- Holds two cameras and their computer in fixed relation on a flat box top, leaning back about 11°.
- Datum: midpoint between the cameras, on the face that carries them; y runs rearward.
- Camera mounts at x ±58 mm, each with M3 threads 14.5 mm to either side of its middle. Their feet reach from y -10 to 11. Two M2 x 20 cover screws in each, 18.7 mm to either side of its middle and 23 mm up, reach back to y 21.5. Users want to try other spacings.
- Computer case, 70 x 99 mm with 6 mm corners: middle at x 2, front at y 14. It draws air from below through an area 36 mm long, centred at y 54.
- Two M3 x 35 screws at the front set pitch and roll.
- The box top is flat over a width of 272 mm.
- Load about 0.3 kg, indoors. Owners have a desktop printer.
- One needed.

Two levelling screws carry the front and the tray's rear edge carries the back; when the screws are set unequally, one corner of that edge bears. That edge is 145 mm behind the cameras, and 145 x sin 11° = 28 mm, within reach of the 35 mm screws. They stand 203 mm apart in heat-set brass inserts, for fine control of roll.

The bar is 234 x 20 x 11 mm and fits the 272 mm flat. Mount screws enter from below, with heads sunk 2.4 mm. Nine small holes on the same 14.5 mm pitch mark other camera spacings; they are drilled out and counterbored when needed. At spacings under 116 mm the M2 x 20 cover screws would run 21.5 - 14 = 7.5 mm into the case; M2 x 12 screws must take their place, and end at y 13.5.

The tray is one piece with the bar, so cameras and computer move together. A pocket 1.5 mm deep, with 0.4 mm play all round, keeps the case from sliding. A 36 x 40 mm opening lets it breathe.

PLA is stiff, and at 0.3 kg indoors it is enough. It prints flat, with support only in the counterbores, and the owners can reprint it if their printer takes 234 mm.

CAD program (build123d, mm):

```python
"""Stereo bar."""

from build123d import *

CUT = Mode.SUBTRACT
UP = (Align.CENTER, Align.CENTER, Align.MIN)
SIDES = (-1, 1)
BAR_L, BAR_W, BAR_T, BAR_PITCH, BAR_HOLES = 234, 20, 11, 14.5, 15
TRAY_W, TRAY_Y, POCKET = 116, 145, 1.5
BASELINE = 8 * BAR_PITCH
LEVEL_X = 7 * BAR_PITCH
INSERT_L = 4
CASE_AT = (2, 14)
CASE_W = 70
CASE_L = 99
CASE_R = 6
VENT_Y, VENT_L = 40, 36  # air inlet in the floor of the case


def rod(d, start, end, mode=Mode.ADD):
    """A cylinder from point to point."""
    way = Vector(end) - Vector(start)
    with Locations(Plane(start, z_dir=way)):
        Cylinder(d / 2, way.length, align=UP, mode=mode)


def mount_screws_x():
    return [s * BASELINE / 2 + t * BAR_PITCH for s in SIDES for t in SIDES]


with BuildPart() as bar:
    with BuildSketch():
        Rectangle(BAR_L, BAR_W)
        Rectangle(TRAY_W, TRAY_Y, align=(Align.CENTER, Align.MIN))
        with GridLocations(BAR_PITCH, 0, BAR_HOLES, 1):  # a row of holes for other baselines
            Circle(1.15, mode=CUT)
        with Locations((CASE_AT[0], CASE_AT[1] + VENT_Y)):  # air for the case
            RectangleRounded(VENT_L, VENT_L + 4, 4, mode=CUT)
    extrude(amount=-BAR_T)
    with BuildSketch():
        with Locations((CASE_AT[0], CASE_AT[1] + CASE_L / 2)):
            RectangleRounded(CASE_W + 0.8, CASE_L + 0.8, CASE_R + 0.4)
    extrude(amount=-POCKET, mode=CUT)
    for x in mount_screws_x():
        rod(3.4, (x, 0, -BAR_T), (x, 0, 0), CUT)
        rod(6.2, (x, 0, -BAR_T), (x, 0, 2.4 - BAR_T), CUT)
    for s in SIDES:
        rod(3.5, (s * LEVEL_X, 0, -BAR_T), (s * LEVEL_X, 0, 0), CUT)
        rod(4, (s * LEVEL_X, 0, -BAR_T), (s * LEVEL_X, 0, INSERT_L - BAR_T), CUT)  # heat-set insert

result = bar.part
```
